Design the link between a small servo motor and the coupling flange of a strain wave reducer. With the motor's mounting face as datum, the shaft is 8 mm thick and 25 mm long, has two flats 0.5 mm deep at right angles, and an M3 thread 8 mm deep in its end. The coupling flange is 3.5 mm thick, with an 11 mm bore and four 3.4 mm holes on a 17 mm circle; its rear face must lie 21.5 mm from the datum, since that height sets the gear's mesh. The part turns at up to 4,800 rpm and carries 0.45 N m at peak, about 1 N m when the arm hits a stop. It has to pass a 30 mm hole. Yearly need: 1,000.

Height matters most, so the hub finds it without adjustment. Its 8 mm bore is a blind socket 20 mm deep that bottoms on the shaft's end, and an M3 screw through the 5.5 mm end wall pulls it tight. The hub then starts 5 mm from the motor's face, and its shoulder, 16.5 mm further on, lies at 21.5 mm.

Torque goes through two M4 set screws on the flats. At 3.5 mm from the axis, 1 N m is 286 N, which two screws share. A 24 mm outside diameter leaves an 8 mm wall for their threads and still passes the hole with room to spare.

A spigot of 10.96 mm centres the coupling flange, and four M3 threads 5.5 mm deep hold it. Such short threads, loaded in both directions, are the reason for C45 steel. The hub is turned from bar, its bore reamed, the threads tapped in a jig and the surface blackened. The last 2 mm of the socket are turned out to 8.4 mm before reaming. In a plain bore a reamer's lead leaves about the last millimetre too narrow, so the shaft can jam before it bottoms and the shoulder then lies beyond 21.5 mm. The relief still leaves the spigot a wall of 1.28 mm.

The model, in build123d:

```python
"""Elbow hub. Its open end is z = 0, 5 mm from the motor's mounting face; z points away from the motor."""

import math
from typing import NamedTuple
from build123d import *

FIT, LEAD_IN = 0.04, 0.5                     # a pilot's clearance; chamfer at bores and spigots
PITCH = {3: 0.5, 4: 0.7, 5: 0.8, 6: 1.0, 8: 1.25}
CLEAR = {3: 3.4, 4: 4.5, 5: 5.5, 6: 6.6}
UP = (0, 0, 1)
AHEAD = (1, 0, 0)
RIGHT = (0, -1, 0)
CUT = Mode.SUBTRACT


class Holes(NamedTuple):
    """A set of like holes: their mouths, the way out of the metal, and how they are finished."""
    d: float
    depth: float
    at: list
    out: tuple = UP
    kind: str = "drill"      # drill, ream, ream blind, tap (blind) or tap through
    seat: tuple = ()         # counterbore: diameter, depth
    sink: float = 0          # countersink: diameter

    def places(self, above=0):
        return [Plane(Vector(p) + Vector(self.out).normalized() * above, z_dir=self.out).location for p in self.at]


class Reducer(NamedTuple):
    """Catalogue sizes of a hat-type strain wave unit with a crossed roller bearing."""
    d: float
    length: float
    ring: float              # height of brim and outer ring together
    brim: float
    output_d: float
    cup_d: float
    roller_r: float
    ring_circle: float
    ring_screws: int
    output_circle: float
    output_screws: int
    seal_d: float


class Servo(NamedTuple):
    """Catalogue sizes of an AC servo motor."""
    square: float
    body: float
    encoder: float
    flange: float
    pilot_d: float
    pilot: float
    shaft_d: float
    shaft: float
    circle: float
    screw: int
    screws: int
    end_screw: int           # the thread in the shaft's end, and its depth
    end_depth: float


def polar(r, angle, z=None, about=(0, 0)):
    x, y = about[0] + r * math.cos(math.radians(angle)), about[1] + r * math.sin(math.radians(angle))
    return (x, y) if z is None else (x, y, z)


def circle_of(d, count, z, first=0, about=(0, 0)):
    return [polar(d / 2, first + 360 * k / count, z, about) for k in range(count)]


SIZE_14 = Reducer(70, 28.5, 15.5, 2.5, 50, 35, 27, 64, 8, 44, 8, 37)
CAM_H, CAM_WEB = 9, 3.5
OLDHAM_T = 2.5
COUPLED_H = CAM_H + OLDHAM_T + CAM_WEB
SERVO_100 = Servo(40, 58, 24, 5, 30, 2.5, 8, 25, 46, 4, 2, 3, 8)
HUB_D, HUB_PILOT_D, HUB_PILOT, HUB_CIRCLE, HUB_TAP = 24, 11, 9, 17, 5.5
HUB_SET_Z = 7
HUB_RELIEF = (8.4, 2)                        # at the socket's floor, for the reamer's lead: diameter, length
ELBOW_HUB_H = 16.5
RECESS = 2
SEAT = 10


def turned(points, at=(0, 0), mode=Mode.ADD):
    """Revolves an outline of (radius, z) points about an upright axis."""
    with BuildSketch(Plane((*at, 0), x_dir=AHEAD, z_dir=RIGHT)) as outline:
        Polygon(*points, align=None)
    revolve(outline.sketch, Axis((*at, 0), UP), mode=mode)


def drill(*sets):
    """Cuts sets of holes; threads stand at their major diameter, with the core hole three pitches deeper."""
    for holes in sets:
        r, z = holes.d / 2, -holes.depth
        outline = [(r, 0.3), (r, z)]
        if holes.kind == "tap":
            outline += [(r - PITCH[holes.d] / 2, z), (r - PITCH[holes.d] / 2, z - 3 * PITCH[holes.d])]
        if holes.seat:
            outline[:1] = [(holes.seat[0] / 2, 0.3), (holes.seat[0] / 2, -holes.seat[1]), (r, -holes.seat[1])]
        if holes.sink:
            outline[:1] = [(holes.sink / 2, 0), (r, r - holes.sink / 2)]
        outline = [(0, outline[0][1]), *outline, (0, outline[-1][1])]
        bit = Solid.revolve(Face(Wire.make_polygon([(u, 0, v) for u, v in outline])), 360, Axis.Z)
        with Locations(*holes.places()):
            add(bit, mode=CUT)


def radial_taps(size, outer_r, inner_r, z):
    """Two tapped holes at right angles, for set screws on a shaft's flats."""
    return [Holes(size, outer_r - inner_r + 0.6, [polar(outer_r, a, z)], polar(1, a, 0), "tap through") for a in (0, 90)]


ELBOW_HUB_HOLES = [Holes(3, HUB_TAP, circle_of(HUB_CIRCLE, 4, ELBOW_HUB_H, 45), UP, "tap"), *radial_taps(4, HUB_D / 2, SERVO_100.shaft_d / 2, HUB_SET_Z)]
ELBOW_SOCKET = SERVO_100.shaft - (SEAT - RECESS + SIZE_14.length - COUPLED_H - ELBOW_HUB_H)
height = ELBOW_HUB_H
socket = ELBOW_SOCKET
servo = SERVO_100
holes = ELBOW_HUB_HOLES

r, pilot, bore, hole, top, c = HUB_D / 2, (HUB_PILOT_D - FIT) / 2, servo.shaft_d / 2, CLEAR[servo.end_screw] / 2, height + HUB_PILOT, LEAD_IN
relief, run_out = HUB_RELIEF[0] / 2, socket - HUB_RELIEF[1]
with BuildPart() as hub:
    turned([(bore + c, 0), (r - c, 0), (r, c), (r, height), (pilot, height), (pilot, top - c), (pilot - c, top), (hole, top), (hole, socket), (relief, socket), (relief, run_out), (bore, run_out), (bore, c)])
    drill(*holes)

result = hub.part
```
